Behind the bridge, a guitar's 2.8 mm spruce top needs stiffening on a slant, without deadening it. The main braces cross on the centre line, and their legs run back at 40° to the crosswise line. This piece starts at the treble leg, 145 mm from the crossing, and heads for the bass side at 22° to the crosswise line, sloping toward the tail. Along that line there is about 292 mm of free, flat top before the lining at the rim. The strings tip the bridge with about 9 N m; the main braces take most of it and this piece helps with the rest, all its life, through dry and damp seasons. One per guitar, 3,000 a year.

Stiffness for little weight points to spruce, with the grain along the bar. It is sawn as a 6 x 12 mm strip, bevelled above 7.2 mm to a 3 mm ridge, which takes a tenth off its section. The glue face stays flat.

The profile is then routed: two peaks of nearly 12 mm with a dip to about 7 between them. Stiffness grows steeply with height, so the dip has less than a third of the peaks' stiffness and lets the middle of the top move. The turns are 60 mm arcs, which leave no sharp step to start a crack.

At 270 mm long it ends about 22 mm short of the lining. Both ends fall to 3 mm, so the stiffness fades out instead of stopping at a hard edge.

CAD program (CadQuery, mm):

```python
"""Long tone bar."""

import cadquery as cq
from math import sqrt

END_H, SCOOP_R, RIDGE = 3, 60, 0.5  # height of a brace's end; radius of its scallops; ridge as a share of its width
BAR_W = 6
TONE_H = 12
TONE_BARS = [(145, 270), (205, 235)]


def strip_section(width, height):
    """A brace's sawn strip, glue face at 0: square below, bevelled to a ridge."""
    half = [(width / 2, 0), (width / 2, 0.6 * height), (RIDGE * width / 2, height)]
    return half + [(-u, v) for u, v in half[::-1]]


def brace(width, profile, arch=0):
    """Along x, standing on its glue face, which is flat or has the radius arch."""
    start, end = profile[0][0], profile[-1][0]
    rise = arch and arch - sqrt(arch ** 2 - end ** 2)
    bar = (
        cq.Workplane("YZ", origin=(start, 0, 0))
        .polyline(strip_section(width, max(h for _, h in profile)))
        .close()
        .extrude(end - start)
    )
    outline = (
        cq.Workplane("XZ")
        .moveTo(start, rise)
        .polyline(profile, includeCurrent=True)
        .lineTo(end, rise)
    )
    if arch:
        outline = outline.threePointArc((0, 0), (start, rise))
    scallops = (
        outline.close()
        .extrude(width, both=True)
        .edges("|Y and (not <X) and (not >X)")
        .fillet(SCOOP_R)
    )
    return bar.intersect(scallops)


n = 0

length = TONE_BARS[n][1]

result = brace(BAR_W, [(0, END_H), (0.2 * length, TONE_H), (0.45 * length, 7), (0.7 * length, TONE_H), (length, END_H)])
```
